Closing the left side of a robot's turning shoulder against fingers and 1 mm wires, this cover is taken off by dealers to reach the reducer behind it, and 3,000 are made a year for dry indoor use. From the floor, the upright axis and the middle plane, its seam on the metal column runs from 52 mm out and 79.5 mm to front and rear near the bottom, through a waist 103.5 mm wide at height 255, to 95 mm out and 63.5 mm to each side at the shoulder axis, height 330, and closes round above it. It turns over a fixed deck at height 178.5, clears the reducer's back at 84.5 mm out, and can be fixed to that back by M4 threads at (49.3, 317) and (−49.3, 343) and to two column posts, 86 mm out, by M2.5 threads at (±12, 217).

Nothing loads this cover but hands, and its shape is curved all over, so it is moulded in flame-retardant PC-ABS with a wall of about 2.5 mm. As drawn, the wall is uneven beside the seam: it thins to 1.5 mm at the rear of the waist and grows to 3.8 mm near the bottom, where the face may show sink marks. The inside must follow the outside at 2.5 mm before the mould is cut. The colour is in the plastic, which saves painting.

The lower edge ends 0.7 mm above the deck: it turns freely, and a 1 mm wire stays out. A bevel runs round the face, which reaches 105 mm from the middle plane at the shoulder axis.

Four screws hold it, each through a tapered boss that stands on metal, so tightening does not bend the wall. The M2.5 heads seat 95 mm out, where the plain face also lies at about 95; an oval pad of 54 × 22 mm rises there to 101 mm and sinks them. The pad's middle lies at height 217, level with its screws, which leaves 1.3 mm for the mould's steel between each boss and the pad's wall; with the pad 1 mm higher, only 0.3 mm would be left at the lower wall, too thin to last. A shallow notch just above the lower edge is the zero mark for the turning axis. The fixed base has no mark to read it against, so its designer is asked for a V notch across the rim of the deck, right below this one when the axis stands at zero. It is to be 0.8 mm wide and only 0.4 mm deep: a 1 mm wire laid in it still reaches 0.8 mm above the deck, and the gap there is 0.7 mm.

The part in build123d (millimetres):

```python
"""Left shoulder cover."""

import math
from typing import NamedTuple
from build123d import *

SHOULDER_Z = 330  # floor to A2
CENTRE = (0, 0)
SHOULDER = (0, SHOULDER_Z)  # A2 in the column
DRAFT = math.tan(math.radians(1.5))
CLEAR = {2.5: 2.9, 3: 3.4, 4: 4.5, 5: 5.5, 6: 6.6, 8: 9}


def circle_of(pcd, count, start=0.0, at=CENTRE):
    angles = [math.radians(start + 360 * k / count) for k in range(count)]
    return [(at[0] + pcd / 2 * math.cos(a), at[1] + pcd / 2 * math.sin(a)) for a in angles]


class Reducer(NamedTuple):
    """A sealed strain-wave unit with its crossed roller bearing, along z from the output face to its back."""
    size: int
    ratio: int
    length: float
    flange: float
    flange_z: tuple
    body: float
    outer: tuple  # screw circle of the housing: diameter, count, first angle
    ring: float
    inner: tuple  # tapped circle of the output ring
    screw: float
    shaft: float  # the input, in its bearings and seals
    hollow: float
    shaft_z: tuple
    hub: tuple  # round the input's bearings: diameter, how far it stands out of the output face, how far it reaches in from the back
    seal: float  # bore of the O-ring in the output face
    grams: int
    cover: float = 0  # the diameter of a back cover that stands beyond the flange

    @property
    def gear(self):
        """How long it is without such a cover."""
        return self.flange_z[1] if self.cover else self.length


REDUCER = {
    "A1": Reducer(25, 80, 37, 110, (17, 34), 90, (102, 12, 0), 85, (77, 16, 180 / 16), 4, 40, 27, (-9, 34), (56, 8, 13), 66, 1900, 80),
    "A2": Reducer(25, 100, 37, 110, (15, 37), 90, (102, 12, 0), 85, (77, 16, 0), 4, 26, 14, (-7.5, 10.5), (30, 0, 4), 56, 1500),
    "A3": Reducer(20, 80, 33.5, 90, (16, 29), 77, (84, 12, 0), 70, (62, 16, 0), 3, 17, 0, (-15.5, 31), (36, 14, 12), 52, 1000, 48),
    "A4": Reducer(17, 50, 32.5, 80, (13.5, 26.5), 67, (74, 12, 15), 60, (54, 16, 180 / 16), 3, 25, 19, (3, 33.5), (36, 0, 12), 45, 650, 62),
    "A5": Reducer(14, 50, 23.5, 70, (9.5, 23.5), 57, (64, 8, 0), 50, (44, 8, 22.5), 3, 13, 8, (3, 21), (22, 0, 8), 35, 400),
    "A6": Reducer(11, 50, 18, 70, (6, 8.5), 57, (64, 8, 22.5), 51, (46, 12, 15), 2.5, 13, 8, (5.8, 14), (20, 0, 3), 18, 280),
}
DRUM_TOP = 178.5
COLUMN_Z = 179.5  # its underside
SKIRT_TOP = 192  # the seam under the right cover
DECK_GAP = 0.7  # between the deck and the left cover, which turns over it
SHOULDER_HALF = 105
COVER_WALL = 2.5
COVER_LAND = 2.5  # between a shoulder cover's seam and its bevel
COLUMN_ROWS = [
    (174, 95, -95, 52, 79.5, -79.5, 64, 70, -64, 70, 95),
    (194, 95, -95, 52, 79.5, -79.5, 63, 71, -63, 71, 95),
    (212, 88, -95, 62, 71, -72, 49, 81.5, -52, 80, 95),
    (234, 66, -95, 77, 55, -60, 30, 91, -41, 88, 96),
    (255, 54, -93, 85.5, 46.5, -57, 21, 95.5, -38, 94, 97.5),
    (280, 56, -88, 90.5, 49, -60, 27, 99.5, -42, 99, 100.5),
    (305, 65, -77, 94, 58, -63, 40, 103.5, -46, 103.5, 104),
    (320, 69, -70.5, 95, 62.5, -63.5, 46, 105, -47, 105, 105),
    (SHOULDER_Z, 69.5, -69.5, 95, 63.5, -63.5, 47, SHOULDER_HALF, -47, SHOULDER_HALF, SHOULDER_HALF),
]
PAD_AT, PAD_SIZE, PAD_Y = (0, 217), (54, 22), 101  # the oval pad on the left cover, level with its screws
PAD_SCREWS = [(12, 217), (-12, 217)]
PAD_BOSS_Y = 86
LEFT_COVER_SCREWS = circle_of(REDUCER["A2"].outer[0], 2, -15, SHOULDER)
RIGHT_COVER_SCREWS = [((28, 271), -82), ((61, 212), -58), ((-47, 284), -84), ((-61, 212), -58)]  # spot and y
A2_FACE = 47.5


def point(axis, spot, level):
    """The place at a level along an axis. A spot is (y, z) across X, (x, z) across Y and (x, y) across Z."""
    u, v = spot
    return Vector({"X": (level, u, v), "Y": (u, level, v), "Z": (u, v, level)}[axis[-1]])


def sign(side):
    return -1 if side[0] == "-" else 1


def facing(side, spot, level):
    """A plane whose z points to that side."""
    return Plane(point(side, spot, level), point(side, (1, 0), 0), point(side, CENTRE, sign(side)))


def line(a, b):
    return Edge.make_line(a, b)


def path(*points):
    return [line(a, b) for a, b in zip(points, points[1:])]


def swung(edges, angle, axis):
    return Solid.revolve(Face(Wire(edges)), angle, axis)


def turned(axis, profile, spot=CENTRE):
    """A round body from its outline of (diameter, level)."""
    rim = [(0, profile[0][1]), *(p for p in profile if p[0]), (0, profile[-1][1])]
    points = [point(axis, (spot[0] + d / 2, spot[1]), level) for d, level in rim]
    return swung(path(*points, points[0]), 360, Axis(point(axis, spot, 0), point(axis, CENTRE, 1)))


def box(axis, a, b, u, v):
    return prism(axis, a, b, [(u[0], v[0]), (u[1], v[0]), (u[1], v[1]), (u[0], v[1])])


def prism(axis, a, b, outline):
    return Solid.extrude(Face(Wire.make_polygon([point(axis, p, a) for p in outline])), point(axis, CENTRE, b - a))


def curve(*points):
    return Edge.make_spline([Vector(p) for p in points], parameters=list(range(len(points))))


def bow(a, mid, b):
    """An arc through three points, as a spline that lofts evenly."""
    a, mid, b = Vector(a), Vector(mid), Vector(b)
    guide = line(a, b) if (mid - a).cross(b - a).length < 1e-3 else Edge.make_three_point_arc(a, mid, b)
    return curve(*(guide @ (k / 8) for k in range(9)))


def eased(rows, at):
    """The row at a place between the given ones, on a curve that never overshoots them."""
    rates = [[(v - u) / (b[0] - a[0]) for u, v in zip(a, b)] for a, b in zip(rows, rows[1:])]
    slopes = [rates[0], *([2 * p * q / (p + q) if p * q > 0 else 0 for p, q in zip(a, b)] for a, b in zip(rates, rates[1:])), rates[-1]]
    k = max([0] + [i for i in range(len(rows) - 1) if rows[i][0] <= at])
    h = rows[k + 1][0] - rows[k][0]
    t = (at - rows[k][0]) / h
    return [(1 + 2 * t) * (1 - t) ** 2 * a + t * (1 - t) ** 2 * h * p + t * t * (3 - 2 * t) * b + t * t * (t - 1) * h * q
            for a, b, p, q in zip(rows[k], rows[k + 1], slopes[k], slopes[k + 1])]


def lofted(section, rows, count, start=None, end=None):
    start, end = rows[0][0] if start is None else start, rows[-1][0] if end is None else end
    return Solid.make_loft([section(*eased(rows, start + (end - start) * k / (count - 1))) for k in range(count)])


def capped(body, rim, axis):
    """A loft closed by half a turn of its end section's rim about the axis."""
    end = min(body.faces().filter_by(GeomType.PLANE), key=lambda f: (f.center() - axis.position).length)
    faces = [f for f in body.faces() if f != end] + [Face.revolve(edge, 180, axis) for edge in rim]
    for corner in (rim[0] @ 0, rim[-1] @ 1):
        arc = [corner] + [Vertex(corner).rotate(axis, a).center() for a in (90, 180)]
        faces.append(Face(Wire([Edge.make_three_point_arc(*arc), line(arc[2], arc[0])])))
    return Solid(Shell(faces))


class CoverScrew(NamedTuple):
    """A recessed screw of a cover: where its boss ends, and where its head sits."""
    spot: tuple
    thread: float
    foot: float
    seat: float

    @property
    def recess(self):
        return {2.5: 5.2, 3: 6.6, 4: 8.4}[self.thread]

    def boss(self, axis, top, wall):
        """Wide round the recess, slim below it, both tapered."""
        s = math.copysign(1, top - self.foot)
        wide = self.recess + 2 * wall
        under = self.seat - s * 2.5
        slim = CLEAR[self.thread] + 2 * wall + 0.6
        stem = [(slim, self.foot), (slim + 2 * DRAFT * abs(under - self.foot), under)] if abs(self.seat - self.foot) > 6 else []
        return turned(axis, [*stem, (wide, under if stem else self.foot), (wide + 2 * DRAFT * abs(top - under), top)], self.spot)

    def hole(self, axis, top):
        s, d = math.copysign(1, top - self.foot), CLEAR[self.thread]
        return turned(axis,
                      [(d, self.foot - s), (d + DRAFT * abs(self.seat - self.foot + s), self.seat), (self.recess, self.seat),
                       (self.recess + DRAFT * abs(top - self.seat), top)],
                      self.spot)


SHOULDER_SCREWS = {1: [CoverScrew(spot, 4, A2_FACE + REDUCER["A2"].length, 93.5) for spot in LEFT_COVER_SCREWS]
                   + [CoverScrew(spot, 2.5, PAD_BOSS_Y, 95) for spot in PAD_SCREWS],
                   -1: [CoverScrew(spot, 4, -level, 3 - level) for spot, level in RIGHT_COVER_SCREWS]}


def shoulder_rim(row, wall, sink):
    z, front, rear, y, a, b, cx, cy, dx, dy, side = row
    if wall:
        lean = wall * math.hypot(1, (cy - y) / (a - cx))
        return [(a - wall - 1.6, y - sink, z), (a - wall - 2.4, y + COVER_LAND - lean + 2, z), (cx - wall / 4, cy - wall * 1.1, z),
                (0, side - wall * 1.1, z), (dx + wall / 4, dy - wall * 1.1, z), (b + wall + 2.4, y + COVER_LAND - lean + 2, z),
                (b + wall + 1.6, y - sink, z)]
    slope = 2 * COVER_LAND / y
    return [(a, y, z), (a - slope * (front - a), y + COVER_LAND, z), (cx, cy, z), (0, side, z), (dx, dy, z),
            (b - slope * (rear - b), y + COVER_LAND, z), (b, y, z)]


def shoulder_body(start, wall=0.0, sink=3.0):
    """The left shoulder cover as a solid body; with a wall, the room in it."""
    def section(*row):
        p = shoulder_rim(row, wall, sink)
        return Wire([*path(*p[:3]), bow(*p[2:5]), *path(*p[4:], p[0])])
    return capped(lofted(section, COLUMN_ROWS, 16, start), path(*shoulder_rim(COLUMN_ROWS[-1], wall, sink)[:3]),
                  Axis((0, 0, SHOULDER_Z), (0, -1, 0)))


def oval_pad(y0, y1, less):
    x, z = PAD_SIZE[0] / 2 - less, PAD_SIZE[1] / 2 - less
    return Solid.make_loft([Wire.make_ellipse(x - k, z - k, facing("+Y", PAD_AT, y)) for y, k in ((y0, 0), (y1, 1.5))])


side = 1

low, screws = DRUM_TOP + DECK_GAP if side > 0 else SKIRT_TOP + 0.3, SHOULDER_SCREWS[side]
with BuildPart() as part:
    add(shoulder_body(COLUMN_ROWS[0][0]))
    if side > 0:
        add(oval_pad(88, PAD_Y, 0), clean=False)
    add(shoulder_body(COLUMN_ROWS[0][0] - 1, COVER_WALL), mode=Mode.SUBTRACT, clean=False)
    add(box("Z", 160, low, (-99, 99), (40, 110)), mode=Mode.SUBTRACT, clean=False)
    if side > 0:
        add(oval_pad(87, PAD_Y - COVER_WALL, COVER_WALL), mode=Mode.SUBTRACT, clean=False)
        add(prism("Z", COLUMN_Z + 3, COLUMN_Z + 14, [(0.4, 94.4), (0.8, 96), (-0.8, 96), (-0.4, 94.4)]), mode=Mode.SUBTRACT,
            clean=False)  # mastering tick
    inside = shoulder_body(COLUMN_ROWS[0][0], COVER_WALL / 2, 18)
    add([screw.boss("Y", 112, 1.8) & (inside if screw.thread > 3 else box("Y", 80, PAD_Y - 1, (-30, 30), (200, 240)))
         for screw in screws],
        clean=False)
    add([screw.hole("Y", 112) for screw in screws], mode=Mode.SUBTRACT, clean=False)
    if side < 0:
        mirror(about=Plane.XZ, mode=Mode.REPLACE)

result = part.part
```
